- Seals the joint between the body of an air actuator and its end cover. It must keep air in from two openings that carry the same pressure; they may connect with each other.
- Openings in the body's flat face, from the bore's axis: the bore's mouth, Ø53.4, and a Ø4 duct centred 30.8 mm out.
- The cover has a Ø52 spigot in the bore, and a pocket 1.9 deep round both openings for the seal.
- The joint face is only 31.5 mm in radius at its narrowest. The nearest screw hole, Ø5.3, is centred 12.2 mm from the duct's centre.
- Static joint, up to 8 bar from inside, dry air, -20 to 80 °C.
- 20,000 a year.

Only 2.1 mm of metal lies between the bore's mouth and the duct, too little for a seal line between them. As the two may connect, one loop goes round both: an arc of 28 mm radius about the bore, a lobe of 4.2 mm about the duct, and straight tangents between, with no corner to leak at.

The cord is 2.4 mm. In the 1.9 mm pocket that is 21% squeeze. Its inner edge, at 26.8 mm, just clears the bore's mouth, and its outer edge, at 29.2, stays 2.3 mm inside the edge of the joint at the narrowest place. Air pushes it outward against the pocket's wall.

The shape isn't a stock ring, so it is compression moulded. NBR covers the temperature range and suits dry air.

The model, in FreeCAD:

```python
"""Cap seal."""

from math import hypot, sqrt

import FreeCAD as App
import Part
from FreeCAD import Vector

DUCT = (20.5, -23)
SEAL_R = 28
SEAL_LOBE_R = 4.2
SEAL_CORD = 2.4


def seal_outline(grow=0):
    """The pear that the cap seal follows round bore and duct, with the duct on +x."""
    big, small, apart = SEAL_R + grow, SEAL_LOBE_R + grow, hypot(*DUCT)
    c = (big - small) / apart
    s = sqrt(1 - c * c)
    big_top = Vector(big * c, big * s, 0)
    big_bottom = Vector(big * c, -big * s, 0)
    small_top = Vector(apart + small * c, small * s, 0)
    small_bottom = Vector(apart + small * c, -small * s, 0)
    return Part.Wire([
        Part.Arc(big_top, Vector(-big, 0, 0), big_bottom).toShape(),
        Part.LineSegment(big_bottom, small_bottom).toShape(),
        Part.Arc(small_bottom, Vector(apart + small, 0, 0), small_top).toShape(),
        Part.LineSegment(small_top, big_top).toShape(),
    ])


path = seal_outline()
first = path.Edges[0]
start = first.valueAt(first.FirstParameter)
direction = first.tangentAt(first.FirstParameter)
cord = Part.Wire([Part.makeCircle(SEAL_CORD / 2, start, direction)])
seal = path.makePipeShell([cord], True, False)

result = seal
Part.show(result)
```
